An air-cooled petrol engine hangs behind a 9 mm plywood firewall. The wood needs a shield against flame and hot oil on its rear face. Sizes in mm, y from the centreline, z up.

- Firewall outline: half width 105 at z 550, crown 880, a superellipse of exponent 3.4 with sides leaning in 3°; its foot reaches z 529.
- Four rubber engine mounts, 40 across, are clamped against the shield by M8 screws at y ±50, z 680 and 820.
- Sleeve grommets for 20 mm holes pass hoses and leads at (y, z): (66, 765), (0, 816), (0, 645), (50, 615), (10, 606).
- The shield is bonded to the wood and adds as little weight as possible at the tail.
- One an aircraft, 20 a year.

Aluminium melts in a petrol fire, so the shield is stainless steel 304. The plywood behind it gives the stiffness, and the sheet only has to stop flame. That allows 0.5 mm, about 4 kg for each square metre.

It is a flat laser-cut blank with no bends. The edge follows the firewall's own outline all round, so no wood shows at the sides, crown or foot. Burning petrol and oil run down to the foot, so the sheet goes right down to z 529. Ending it at z 546 would save about 14 g, but leave a 17 mm lip of wood with only paint on it, which keeps oil out of the wood but doesn't stop flame.

The mounts' screws pass through 9 mm holes, and each mount presses the sheet flat on the wood around them. Hoses and leads have 20 mm holes in line with those in the wood, so one grommet covers both edges and nothing rubs on the thin steel.

The part in CadQuery (millimetres):

```python
"""Firewall face."""

import math
import cadquery as cq

CLEAR = {3: 3.4, 4: 4.5, 5: 5.5, 6: 6.6, 8: 9, 12: 13.5}  # clearance holes
HALF, BELLY, CROWN, FULLNESS = 105, 529, 880, 3.4  # the fuselage's section at the tail
PARTING_Z = 550
CHINE_R = 25
DRAFT = 3
FIRE_FACE = 0.5
STAY_Y, STAY_Z = 50, 70  # engine stays and isolators, about the crank
CRANK_Z = 750


def sin(degrees):
    return math.sin(math.radians(degrees))


def cos(degrees):
    return math.cos(math.radians(degrees))


def tan(degrees):
    return math.tan(math.radians(degrees))


def deck_point(turn):
    """On the upper half; turn runs from 0 at the left rim over the crown to 180."""
    r = (abs(cos(turn)) ** FULLNESS + abs(sin(turn)) ** FULLNESS) ** (-1 / FULLNESS)
    rise = (CROWN - PARTING_Z) * r * sin(turn)
    return (HALF - rise * tan(DRAFT)) * r * cos(turn), PARTING_Z + rise


def tub_corners():
    """Left rim, and start, middle and end of the chine's arc."""
    r = min(CHINE_R, 0.7 * (PARTING_Z - BELLY))
    z = BELLY + r
    y = HALF - (PARTING_Z - z) * tan(DRAFT) - r / cos(DRAFT)
    return [(HALF, PARTING_Z), *((y + r * cos(a), z - r * sin(a)) for a in (DRAFT, 45 + DRAFT / 2, 90))]


def flipped(p):
    return -p[0], p[1]


STAYS = [(y, CRANK_Z + z) for y in (-STAY_Y, STAY_Y) for z in (-STAY_Z, STAY_Z)]
FIREWALL_WAY_D = 20
FIREWALL_WAYS = {"fuel": (66, 765), "signals": (0, CRANK_Z + STAY_Z - 4), "generator": (0, 645), "left spark": (50, 615), "right spark": (10, 606)}

left = tub_corners()
right = [flipped(p) for p in left]
deck = [*(deck_point(180 * k / 24) for k in range(1, 24)), right[0]]

face = (
    cq.Workplane("XY")
    .moveTo(*left[0])
    .spline(deck, parameters=list(range(25)), includeCurrent=True)
    .lineTo(*right[1])
    .threePointArc(right[2], right[3])
    .lineTo(*left[3])
    .threePointArc(left[2], left[1])
    .close()
    .pushPoints(STAYS)
    .circle(CLEAR[8] / 2)
    .pushPoints(list(FIREWALL_WAYS.values()))
    .circle(FIREWALL_WAY_D / 2)
    .extrude(FIRE_FACE)  # right down to the foot, where burning petrol runs
)

result = face
```
